Thirteen barbed air unions lie side by side at 3.9 mm pitch in an open cradle on the wrist of a glove. Each is 14.5 mm long, with a collar 3.6 mm in diameter whose top lies 0.2 mm under the cradle's rim. Something must keep them in and guard the barbs from sleeves and fingers. About the cradle's middle there are four M2 threads, 11 mm apart along the unions and 58 mm apart across them. The recess is 17.8 mm long and 1.5 mm deep, between parts that should not be overtopped except by screw heads. A bent tube can lever its union up with 1 N. Forty pieces a year, near damp skin.

All thirteen unions together push up with 13 N over a span of 58 mm, and only 1.5 mm of thickness is free. In printed nylon a strip that thin would bow by about 4 mm and let the collars out. In steel it bows by 5 × 13 × 58³ / (384 × 193,000 × 4.8) = 0.04 mm. I take stainless 304 because of the damp.

The cover is a flat rectangle, 17 by 65 mm, so it fits the recess with 0.8 mm to spare and reaches past both ends of the 14.5 mm unions. Corners have a 2 mm radius, and the four holes are 2.4 mm for M2. A laser cuts this from sheet without tooling. Tumbling then takes off the burrs, which would otherwise scratch the wearer or cut a tube.

CAD program (FreeCAD, mm):

```python
"""Union cover. Keeps the unions in their cradle, and guards their barbs."""

import FreeCAD as App
import Part
from FreeCAD import Vector

COVER_L, COVER_W, COVER_T, COVER_CORNER = 17, 65, 1.5, 2
COVER_SCREWS = [(x, y) for x in (-5.5, 5.5) for y in (-29, 29)]
SCREW_CLEAR = 2.4

cover = Part.makeBox(COVER_L, COVER_W, COVER_T, Vector(-COVER_L / 2, -COVER_W / 2, 0))
corners = [e for e in cover.Edges if e.BoundBox.ZLength > COVER_T / 2]
cover = cover.makeFillet(COVER_CORNER, corners)
screws = [Part.makeCylinder(SCREW_CLEAR / 2, COVER_T + 2, Vector(x, y, -1)) for x, y in COVER_SCREWS]
cover = cover.cut(screws)

result = cover
Part.show(result)
```
